- The upright member on which a cart's cupboard door turns.
- Datum: the cupboard floor. The box above it is 389.5 mm higher.
- A nylon bush closes each end. Its shank needs a 13.6 mm square hole, 12 mm deep, and its 15 mm square flange and collar together stand 6 mm beyond the end. The bushes turn on 6 mm pins on the stile's centre line.
- A washer 1.6 mm thick lies under the lower bush. The door needs 1 to 2 mm of end play.
- Two 15 mm square rails butt on one side, flush with the stile's ends. A skin is spot-welded to the front.
- Load: about 350 N sideways at each bush, when an open door is pushed back against the post it rests on.
- Used outdoors. Two per cart, so 4,000 a year.

The height is a sum: 389.5 mm, less two bushes of 6 mm, a 1.6 mm washer and 1.4 mm of play, leaves 374.5 mm.

The bushes want a 13.6 mm square hole with a 15 mm square outside, which is stock tube with a 0.7 mm wall. Mild steel suits the welded rails and skin. The tube runs the door's full height and is cut square, so both ends stay open for the bushes. Mitred corners would leave no straight socket there.

The hard case is the open door levered against its post. If the skin spreads the push evenly along the stile, 700 N over 374.5 mm gives 32,800 N·mm, or 185 MPa against a yield of 235. The rails and skin relieve it. No cross holes weaken the tube. The bushes are pressed in after powder coating.

The part in CadQuery (millimetres):

```python
"""Hinge stile. Runs the door's full height and holds a bush in each end.

Drawn along x about its middle, with +x up; in the cart its lower end is 7.6 above the cupboard floor.
"""

import cadquery as cq

TUBE = 15
TUBE_R = 1                                       # corner radius of stock tube
WALL = 0.7
DOOR_H = 374.5
length = DOOR_H
w = TUBE
h = TUBE
wall = WALL

outer = (
    cq.Workplane("YZ")
    .rect(w, h)
    .extrude(length / 2, both=True)
    .edges("|X")
    .fillet(TUBE_R)
)
bore = (
    cq.Workplane("YZ")
    .rect(w - 2 * wall, h - 2 * wall)
    .extrude(length / 2, both=True)
    .edges("|X")
    .fillet(TUBE_R - wall)
)

result = outer.cut(bore)
```
